Each end of a robot's battery pack needs a terminal where a stranded lead of 1.3 mm outside diameter is soldered on. It is clamped to the tray's end wall by a 3 mm rivet, with a head 5.8 mm across, whose axis lies 11.5 mm below the tray's back. The joint must stay out of the cell's way, inside the tray's 2 mm floor, where a window 5 mm wide and 2.4 mm deep from the wall is open; a deck closes the back. Up to 5 A flows, at most 0.5 mm of thickness is free under the rivet, and 6,000 are needed yearly.

The lead can't be joined beside the rivet, because the cell's end presses there. So the tag is a disc with a tail that carries the joint up into the floor's window.

The disc is 7 mm across, a little more than the rivet's head, with a 3.1 mm hole. The tail is 2.2 mm wide, which leaves room for solder in the 5 mm window. Its 1 mm wire hole sits 10.2 mm from the rivet, so 1.3 mm below the deck and within the floor's thickness. The rounded tip ends at 11.3 mm, 0.2 mm short of the deck.

I stamp it from 0.4 mm brass, which solders well, and plate it with nickel. The tightest section is beside the wire hole, 1.2 x 0.4 = 0.48 mm², but there the solder and the wire share the current. The plain tail has 0.88 mm², or 5.7 A/mm² over a few millimetres.

The part in CadQuery (millimetres):

```python
"""Solder tag. Takes a lead at each end of the pack, soldered on before it is riveted.
Its tail reaches into the floor's window, so that no cell's end meets the lead or its joint"""

import cadquery as cq

EYELET_D = 3
STRIP_T = 0.4
STRIP_W = 7
TAG_TAIL = 10.2
TAG_HOLE_D = 1
EYELET_HOLE_D, TAG_TAIL_W = EYELET_D + 0.1, 2.2

tail = (
    cq.Workplane("XY")
    .center(TAG_TAIL / 2, 0)
    .slot2D(TAG_TAIL + TAG_TAIL_W, TAG_TAIL_W)
    .extrude(STRIP_T)
)

tag = (
    cq.Workplane("XY")
    .circle(STRIP_W / 2)
    .extrude(STRIP_T)
    .union(tail)
    .faces(">Z")
    .workplane(origin=(0, 0, 0))
    .hole(EYELET_HOLE_D)
    .pushPoints([(TAG_TAIL, 0)])
    .hole(TAG_HOLE_D)
)

result = tag
```
